A driver climbing into a forklift puts a foot on the fixed steel strip at either side of the floor, and that strip needs a non-slip cover. Measured from the truck's middle, its flat runs from 347 to 510 mm, where it bends down. Along the floor, measured forward from the bulkhead behind it, it keeps this width up to 378 mm; on the right side a valve cover stands on it up to 227 mm. The removable middle floor next to it carries a 5 mm mat and must lift out without catching. Expect wet boots and 100 kg on one foot. Yearly need: 400.

Each side has its own mat. On the right I start 5 mm ahead of the valve cover, at 232 mm, and stop 2 mm short of where the strip narrows: 144 mm. Both mats are 162 mm wide, from 1 mm inside the strip's inner edge, so that the middle floor lifts past it, to the start of the bend. Glued over the bend, the edge would peel.

On the left, where no valve cover stands, this length would leave the strip bare from the bulkhead to 232 mm, and a wet boot could slip there. So the left mat is 372 mm long, from 4 to 376 mm, with a 12 mm hole over the floor screw that sits 100 mm from the bulkhead and 367 mm from the truck's middle. That makes 200 of each a year. The model shows the left mat; the same function draws the right one, which starts at 232 mm and has no hole.

Natural rubber sheet grips dry boots, but with a smooth top it is slippery under wet ones. So I take sheet with a finely ribbed top, 5 mm thick over the ribs. They run along the truck, across the way a boot slides as the driver climbs in. The grooves between them, 1.5 mm wide and 1 mm deep, one every 3 mm, take the water from under the sole. At 5 mm it lies level with the neighbouring mat and leaves no edge to trip on between them. It is laser-cut, which needs no die for 400 a year, and glued down. The corners have a 3 mm radius.

The model, in FreeCAD:

```python
"""Step mat, the left one; the right one is drawn in the same place. X runs forward from the bulkhead; Y starts at the left mat's inner edge, 348 from the truck's middle; Z starts on the strip."""

import FreeCAD as App
import Part
from FreeCAD import Vector


SILL_END = 378
MAT_T = 5
STEP_MAT_W = 162
STEP_MAT_S = 348  # inner edge, from the truck's middle
LEFT_MAT_X = 4  # no valve cover stands on the left
SCREW_AT, SCREW_HOLE_D = (100, 367), 12  # floor screw under the left mat: from the bulkhead, from the truck's middle
RIB_PITCH, GROOVE_W, GROOVE_DEEP = 3, 1.5, 1


def make_step_mat(start):
    """One mat, from start to 2 short of where the strip narrows."""
    mat = Part.makeBox(SILL_END - 2 - start, STEP_MAT_W, MAT_T, Vector(start, 0, 0))
    mat = mat.makeFillet(3, [e for e in mat.Edges if e.BoundBox.ZLength > MAT_T / 2])
    grooves = [
        Part.makeBox(SILL_END - start, GROOVE_W, GROOVE_DEEP,  # runs out 1 past both ends
                     Vector(start - 1, RIB_PITCH * k - GROOVE_W / 2, MAT_T - GROOVE_DEEP))
        for k in range(1, STEP_MAT_W // RIB_PITCH)
    ]
    mat = mat.cut(grooves)
    if start < SCREW_AT[0]:  # only the left mat covers the screw
        mat = mat.cut(Part.makeCylinder(SCREW_HOLE_D / 2, MAT_T, Vector(SCREW_AT[0], SCREW_AT[1] - STEP_MAT_S, 0)))
    return mat


left_mat = make_step_mat(LEFT_MAT_X)

result = left_mat
Part.show(result)
```
